- Hangs one corner of a drone's spray tank on a landing leg.
- Leg: a carbon tube, 20 mm outside, leaning 20 degrees from the vertical, with its top toward the tank.
- Datum: a point on the leg's axis at the clamp's height.
- Tank lug: its level top lies 12 mm below the datum. A vertical M4 bolt comes up through it, 24.5 mm inboard of the datum, and reaches 9 mm above the lug.
- Above the lug the tank is cut back over a width of 46 mm, up to 60 mm inboard of the datum.
- Load: 90 N downward at the bolt, with a full tank at 2.5 g.
- The height on the leg must be adjustable at assembly, and the tube may not be drilled.
- Crop spray, rain and washing down.
- 400 pieces a year.

A ring that pinches the leg can slide to its height and needs no hole in the tube. It is 25 mm outside, with a 20 mm bore and 22 mm of length along the leg. The tank's 90 N acts well inboard of the leg and tries to tip the clamp, and that length resists it.

A block, 16 mm wide, grows from the ring toward the tank. Its underside is faced 20 degrees off square to the bore, so the lug's level top lies flat against it. The M4 thread runs vertically and is 16 mm long; the bolt uses 9 mm of it.

The 1 mm slit lies 4.5 mm off the middle. It leaves a thin jaw of 3 mm that bends easily, and a thick side of 12 mm that holds the bolt's thread. An M3 screw pulls the thin jaw in.

The clamp is milled from a 6061 block, because its faces lie at two angles and 400 a year don't pay for a casting tool. Clear anodising is masked at the threads.

The model, in build123d:

```python
"""Tank clamp."""

import math
from build123d import *

SKID_X = 321
SKID_Z = 15
SPLAY = 20
LEAD = 0.5
BLEND = 5.5  # inside corners of milled fittings
M3_CLEAR = 3.2
SLIT_W = 1
LEG_D = 20
HANGER_Z, HANGER_D, HANGER_H, HANGER_W, HANGER_TOP, HANGER_END, HANGER_PINCH = 390, 25, 22, 16, 404, 153, (-15.5, 3)
HANGER_SLIT, HANGER_THREAD, HANGER_WALL = -4.5, 16, -10.5
LUG_TOP = 378
LUG_BOLT_X = 160
UP = (Align.CENTER, Align.CENTER, Align.MIN)
TAN = math.tan(math.radians(SPLAY))


def leg_x(z):
    return SKID_X - (z - SKID_Z) * TAN


def half_section(outside, inside=()):
    """The half section of a turned piece; both lists are (diameter, z), from low to high."""
    inside = inside or [(0, outside[0][1]), (0, outside[-1][1])]
    with BuildSketch(Plane.XZ) as sketch:
        Polygon(*[(d / 2, z) for d, z in [*outside, *inside[::-1]]], align=None)
    return sketch.sketch


def turned(outside, inside=()):
    with BuildPart() as part:
        revolve(half_section(outside, inside), Axis.Z)
    return part.part


def lead_in(d):
    """What a chamfer takes from the mouth of a bore; z runs into the bore."""
    return turned([(d + 2 * LEAD, 0), (d, LEAD)])


def ring_and_pad(ring_d, width, reach, angle=0):
    """A ring's outline with a pad on one side, blended for the cutter."""
    with BuildSketch() as sketch:
        Circle(ring_d / 2)
        Rectangle(width, reach, align=(Align.CENTER, Align.MIN))
        fillet([v for v in sketch.vertices() if 0.1 < v.Y < ring_d / 2], BLEND)
    return sketch.sketch.rotate(Axis.Z, angle)


LEVEL = Plane.XY.rotated((0, SPLAY, 0))  # a level plane, seen from a piece on the leg
HANGER_FRAME = Plane(LEVEL.from_local_coords((-leg_x(HANGER_Z), 0, -HANGER_Z)), LEVEL.x_dir, LEVEL.z_dir)  # the aircraft's x and z, seen from a tank clamp


def hanger_side():
    """The tank clamp from the front: the ring square to the leg, the block upright."""
    corner = lambda x, z: tuple(HANGER_FRAME.from_local_coords((x, 0, z)))[::2]
    low, high, wall = corner(HANGER_END, LUG_TOP), corner(HANGER_END, HANGER_TOP), HANGER_WALL
    half = HANGER_H / 2
    with BuildSketch(Plane.XZ) as sketch:
        Polygon(low, (low[0] + (low[1] + half) / TAN, -half), (HANGER_D, -half), (HANGER_D, half), (wall, half), (wall, high[1] - (wall - high[0]) * TAN), high, align=None)
    return sketch.sketch


with BuildPart() as part:
    with BuildSketch():
        add(ring_and_pad(HANGER_D, HANGER_W, 40, 90))
        Circle(LEG_D / 2, mode=Mode.SUBTRACT)
        with Locations((0, HANGER_SLIT)):
            Rectangle(40, SLIT_W, align=(Align.MAX, Align.CENTER), mode=Mode.SUBTRACT)
    extrude(amount=40, both=True)
    extrude(hanger_side(), HANGER_D, both=True, mode=Mode.INTERSECT)
    with Locations((0, 0, -HANGER_H / 2)):
        add(lead_in(LEG_D), mode=Mode.SUBTRACT)
    with Locations(HANGER_FRAME), Locations((LUG_BOLT_X, 0, LUG_TOP + HANGER_THREAD)):
        Hole(2)  # M4
        Cylinder(2.5, HANGER_H, align=UP, mode=Mode.SUBTRACT)
    with Locations(Plane.XZ.offset(-HANGER_SLIT)), Locations(HANGER_PINCH):
        Hole(1.5)
        Cylinder(M3_CLEAR / 2, HANGER_W, align=UP, mode=Mode.SUBTRACT)

result = part.part
```
